A desktop scanner takes its power and data leads at the back of its base. This part holds the power jack and switch and closes the opening in the plastic housing round them.

Datum: bench surface, turntable axis; x right, y back, mm.

- Fixes to the underside (z = 8) of a base plate that ends at y = 172; M3 threads at (-44, 165) and (53, 165).
- Housing opening to be closed: x -50 to 52, z 10 to 36; it must also be closed above, as far back as y = 184.
- Power jack: 8 mm thread, centre x = 14, z = 25.
- Snap-in rocker switch: 19 x 12.7 body, centre x = 38, z = 25.
- USB socket on a board behind, 12 x 12, centre x = -37, z = 25; it passes through without being held.
- Plugging in pushes the jack with up to 40 N.
- 1,500 a year, no press tools.

With no press tools, this is a laser-cut blank with two bends, in 1.52 mm galvanised steel that needs no paint. The section is a Z. A foot lies under the base plate, the face stands at y = 174.5, just clear of the plate's edge, and a lip at z = 39 runs back to y = 184 to close the opening above. At 112 mm wide it overlaps the opening on both sides.

A 40 N push on the jack, 17 mm above the foot, bends the lower fold with 680 N mm. Spread over the full width that would be about 16 MPa, but only two screws hold the foot. Even if 20 mm of the fold beside one screw took it all, the stress would be about 88 MPa, well below the 200 MPa or so at which mild steel yields, so the sheet is thick enough without gussets. The jack gets an 8.2 mm hole and the switch a 19.2 x 12.9 cut-out for its snaps. The USB opening is 13.4 x 13.2, which leaves over half a millimetre all round, so the board's socket isn't strained by the panel. Tumbling takes off the sharp edges.

CAD program (FreeCAD, mm):

```python
"""Socket panel. Drawn in place: a foot under the base plate, the face, and a lip that closes the port above."""

import FreeCAD as App
import Part
from FreeCAD import Vector

CLEARANCE = {2: 2.4, 2.5: 2.9, 3: 3.4, 4: 4.5, 5: 5.5}

PLATE_Z, PLATE_T = 8, 6.35
PLATE_TOP = PLATE_Z + PLATE_T
BOARD_T, BOARD_SPACER = 1.6, 3
USB_AT = (-37, 150)
PANEL_FROM, PANEL_TO, PANEL_Y, PANEL_T, PANEL_FOOT, PANEL_TOP, PANEL_LIP = -54, 58, 174.5, 1.52, 160, 39, 184
PANEL_SCREWS = [(-44, 165), (53, 165)]
SOCKET_Z, JACK_X, SWITCH_X = 25, 14, 38

JACK_HOLE = 8.2
PANEL_CUTS = [(13.4, 13.2, (USB_AT[0], PLATE_TOP + BOARD_SPACER + BOARD_T + 6)), (19.2, 12.9, (SWITCH_X, SOCKET_Z))]  # USB 3.0 type B socket, rocker switch


def edges_at(shape, corners):
    """The edges along x that pass through corners (y, z)."""
    return [
        e for e in shape.Edges
        if e.BoundBox.XLength > 1
        and any(abs(e.CenterOfMass.y - y) < 0.01 and abs(e.CenterOfMass.z - z) < 0.01 for y, z in corners)
    ]


PANEL_BACK = PANEL_Y + PANEL_T
FOOT_BOTTOM = PLATE_Z - PANEL_T
LIP_BOTTOM = PANEL_TOP - PANEL_T

section = [
    (PANEL_FOOT, FOOT_BOTTOM),
    (PANEL_BACK, FOOT_BOTTOM),
    (PANEL_BACK, LIP_BOTTOM),
    (PANEL_LIP, LIP_BOTTOM),
    (PANEL_LIP, PANEL_TOP),
    (PANEL_Y, PANEL_TOP),
    (PANEL_Y, PLATE_Z),
    (PANEL_FOOT, PLATE_Z),
]
points = [Vector(PANEL_FROM, y, z) for y, z in section]
panel = Part.Face(Part.makePolygon(points + points[:1])).extrude(Vector(PANEL_TO - PANEL_FROM, 0, 0))

# each bend's inner radius is the thickness
panel = panel.makeFillet(PANEL_T, edges_at(panel, [(PANEL_Y, PLATE_Z), (PANEL_BACK, LIP_BOTTOM)]))
panel = panel.makeFillet(2 * PANEL_T, edges_at(panel, [(PANEL_BACK, FOOT_BOTTOM), (PANEL_Y, PANEL_TOP)]))

cuts = [
    Part.makeBox(width, PANEL_T, height, Vector(x - width / 2, PANEL_Y, z - height / 2))
    for width, height, (x, z) in PANEL_CUTS
]
cuts.append(Part.makeCylinder(JACK_HOLE / 2, PANEL_T, Vector(JACK_X, PANEL_Y, SOCKET_Z), Vector(0, 1, 0)))
for x, y in PANEL_SCREWS:
    cuts.append(Part.makeCylinder(CLEARANCE[3] / 2, PANEL_T, Vector(x, y, FOOT_BOTTOM)))

result = panel.cut(cuts)
Part.show(result)
```
